This disc turns crop spray into droplets: liquid runs on to it near the middle and leaves at the rim. The motor runs at up to 15,000 rpm with 0.45 N·m at most, and the flow is 8 L/min. We need 600 a year, plus spares, since operators change them.

Heights are from the face of the clamping washer, 12 mm across, under the disc. The steel hub has a round pilot, 8 mm across, from z = 0 to 2. Above it, to z = 11, comes a hexagon 10 mm across flats, whose shoulder bears on the disc. Liquid comes down round the hub through a 20 mm bore that ends at z = 6. There a flat shroud of 82 mm diameter begins, and the disc has to run clear beneath it.

The liquid may be acid, alkaline or gritty.

Polypropylene resists nearly all spray mixtures, and its low density keeps the stress from spinning low. At 80 mm the rim runs at 63 m/s, and ρv² is about 3.6 MPa. Injection moulding forms all the channels at once and repeats the balance from piece to piece.

The plate is 2 mm thick, so it is held between washer and hexagon. A boss of 15 mm diameter rises 7 mm round the hexagon and takes the torque over that height. It stands inside the 20 mm bore with 2.5 mm all round, and the liquid comes down through this ring.

From there 24 radial ribs lead it outward. They start at a radius of 11 mm, just outside the bore, and end 1 mm short of the rim. They make the liquid turn with the disc and share it out evenly. At 2.5 mm high they pass 1.5 mm under the shroud. Ribs and boss are drafted upward, so one half of the mould holds them all.

CAD program (FreeCAD, mm):

```python
"""Atomiser disc. Its underside, z = 0 in the brief, lies at Z = -314 here; up is the same."""

import math

import FreeCAD as App
import Part
from FreeCAD import Vector

DISC_D, DISC_Z, DISC_T, DISC_RIBS = 80, -314, 2, 24
DISC_HEX = 10
DISC_PILOT = 8
DISC_BOSS = (15, 7)
UP = Vector(0, 0, 1)


def tan(angle):
    return math.tan(math.radians(angle))


def rod(at, along, d, length, draft=0):
    """A cylinder, or a cone that narrows by its draft."""
    if draft:
        return Part.makeCone(d / 2, d / 2 - length * tan(draft), length, at, along)
    return Part.makeCylinder(d / 2, length, at, along)


def hexagon(flat_radius, z):
    """A hexagonal wire with a corner on +x."""
    r = flat_radius / math.cos(math.radians(30))
    points = [
        Vector(r * math.cos(math.radians(60 * i)), r * math.sin(math.radians(60 * i)), z)
        for i in range(6)
    ]
    return Part.makePolygon(points + points[:1])


def make_rib(length, width, height, taper):
    """A rib along x, centred on the origin, that narrows upwards on all four sides."""
    x, y, inset = length / 2, width / 2, height * tan(taper)
    rib = Part.makeWedge(
        -x, 0, -y, -y + inset, -x + inset,
        x, height, y, y - inset, x - inset,
    )
    # A wedge narrows along y: stand it up
    rib.rotate(Vector(0, 0, 0), Vector(1, 0, 0), 90)
    return rib


DISC_TOP = DISC_Z + DISC_T


def make_atomiser_disc():
    disc = rod(Vector(0, 0, DISC_Z), UP, DISC_D, DISC_T, draft=2)
    boss = rod(Vector(0, 0, DISC_TOP), UP, *DISC_BOSS, draft=1)

    rib = make_rib(28, 1.2, 2.5, taper=2)
    rib.translate(Vector(DISC_D / 2 - 15, 0, DISC_TOP))
    ribs = [rib.rotated(Vector(0, 0, 0), UP, i * 360 / DISC_RIBS) for i in range(DISC_RIBS)]
    disc = disc.multiFuse([boss] + ribs).removeSplitter()

    hex_radius = DISC_HEX / 2 + 0.02
    socket = Part.makeLoft(
        [
            hexagon(hex_radius, DISC_TOP),
            hexagon(hex_radius + DISC_BOSS[1] * tan(0.6), DISC_TOP + DISC_BOSS[1]),
        ],
        True,
        True,
    )
    disc = disc.cut(socket)
    disc = disc.cut(rod(Vector(0, 0, DISC_Z), UP, DISC_PILOT + 0.05, DISC_T))
    return disc


result = make_atomiser_disc()
Part.show(result)
```
